Floor of the case of a laboratory drying oven on castors. It carries the vacuum chamber and ties the case walls together.

Datum: middle of its underside; x right, y rearward, z up.
- **Walls:** the front and back walls stand 601 mm apart, the side skins 807 mm apart, all outside this part. The walls' own side flanges start at z = 41.
- **Castors:** at x = ±355, y = ±252.5, each with four M6 bolts on a 48 mm square, driven from below.
- **Chamber rails:** two, 40 mm wide, run front to back at x = -95 and 245. Their bolts, at y = -257.5 and 42.5, are turned from below with a 10 mm socket.
- **Lower door hinge:** two M8 screws enter from the front at x = 366 and 388, z = 21. They pass through this part into a tapped steel plate, 44 x 24 x 10 mm, welded to the inside of its front face.
- **Load:** with the door open and 60 kg of goods, the front right castor carries an estimated 99 kg, or 970 N.
- **Use:** rolled on hard indoor floors.
- **Quantity:** 1,000 a year, without large forming dies.

The walls need upright faces to join, and the castors need a stiff floor. A folded tray gives both: 3 mm DC01 steel, laser-cut, 807 x 601 mm, with four rims 40 mm high.

The rims end 1 mm below the walls' side flanges. They also stiffen the sheet where the load enters, because each castor's centre is only about 48 mm from two of them. The front and rear rims run the full width and the side rims stop 0.2 mm short of them, so the corners close without overlapping. All four bends have a 4 mm inside radius.

Sixteen 8.75 mm holes take M6 clinch nuts, so the castor bolts are tightened from below with no spanner inside. Four 18 mm holes let the 10 mm socket through to the rail bolts. Two 9 mm holes in the front rim clear the M8 hinge screws.

The tray is powder-coated once the case is welded.

The model, in build123d:

```python
"""Base."""

from build123d import *

W, H = 810, 657
CASTOR_H = 70
ZC = CASTOR_H + H / 2
CASE_Y, BACK_Y = 60, 665  # front and back of the case
YM = (CASE_Y + BACK_Y) / 2
SKIN = 1.5
WALL = 2
BASE_T, BASE_R, BASE_RIM = 3, 4, 40
DOOR_W = 660
XC = (W - DOOR_W) / 2
RAIL_X = 170
SOCKET_HOLE = 18
CASTOR_X, CASTOR_IN, CASTOR_HOLES = 355, 50, 48
CASTORS = [(s * CASTOR_X, y) for y in (CASE_Y + CASTOR_IN, BACK_Y - CASTOR_IN) for s in (-1, 1)]
CASTOR_BOLTS = [(x + u * CASTOR_HOLES / 2, y + v * CASTOR_HOLES / 2) for x, y in CASTORS for u in (-1, 1) for v in (-1, 1)]
RIB_Y = (105, 255, 405)
ROOM_BOLTS = [(XC + s * RAIL_X, y) for y in RIB_Y[::2] for s in (-1, 1)]
HINGE_MID = 377
HINGE_SCREW = 21
HINGE_PITCH = 22
HINGE_SCREWS = [(HINGE_MID + u * HINGE_PITCH / 2, ZC + s * (H / 2 - HINGE_SCREW)) for s in (1, -1) for u in (-1, 1)]
DOWN = (Align.CENTER, Align.CENTER, Align.MAX)
CUT = Mode.SUBTRACT


def facing(z_dir, x_dir):
    return lambda x=0, y=0, z=0: Plane((x, y, z), x_dir, z_dir).location


front = facing((0, -1, 0), (1, 0, 0))
up, down = facing((0, 0, 1), (1, 0, 0)), facing((0, 0, -1), (1, 0, 0))


def flange(length, depth, t, r, wing=0):
    """A flange that leaves the sheet along the x axis and folds down. Its wings close a corner."""
    with BuildPart() as part:
        with BuildSketch(Plane.YZ):
            with Locations((0, -r - t)):
                Circle(r + t)
                Circle(r, mode=CUT)
                Rectangle(r + t, r + t, align=Align.MIN, mode=Mode.INTERSECT)
        extrude(amount=length / 2, both=True)
        with Locations((0, r + t / 2, -r - t)):
            Box(length + 2 * wing, t, depth - r - t, align=DOWN)
    return part.part


def tray(w, h, depth, t, r):
    """A sheet under z = 0 with four flanges folded down."""
    a, b = w - 2 * (r + t), h - 2 * (r + t)
    with BuildPart() as part:
        Box(a, b, t, align=DOWN)
        for turn in (0, 180):
            add(Rot(Z=turn) * Pos(0, b / 2) * flange(a, depth, t, r, r + t))
            add(Rot(Z=turn + 90) * Pos(0, a / 2) * flange(b, depth, t, r, r - 0.2))
    return part.part


def cut(plane, points, d, depth=20):
    """Holes through one wall, at points of the plane that lies on it."""
    with Locations(*[plane * Pos(*p) for p in points]):
        Cylinder(d / 2, depth, mode=CUT)


with BuildPart() as base:
    add(down() * tray(W - 2 * SKIN, BACK_Y - CASE_Y - 2 * WALL, BASE_RIM, BASE_T, BASE_R))
    cut(up(0, -YM), CASTOR_BOLTS, 8.75)  # clinch nuts M6
    cut(up(0, -YM), ROOM_BOLTS, SOCKET_HOLE)
    cut(front(0, CASE_Y + WALL - YM, -CASTOR_H), HINGE_SCREWS[2:], 9)

result = base.part
```
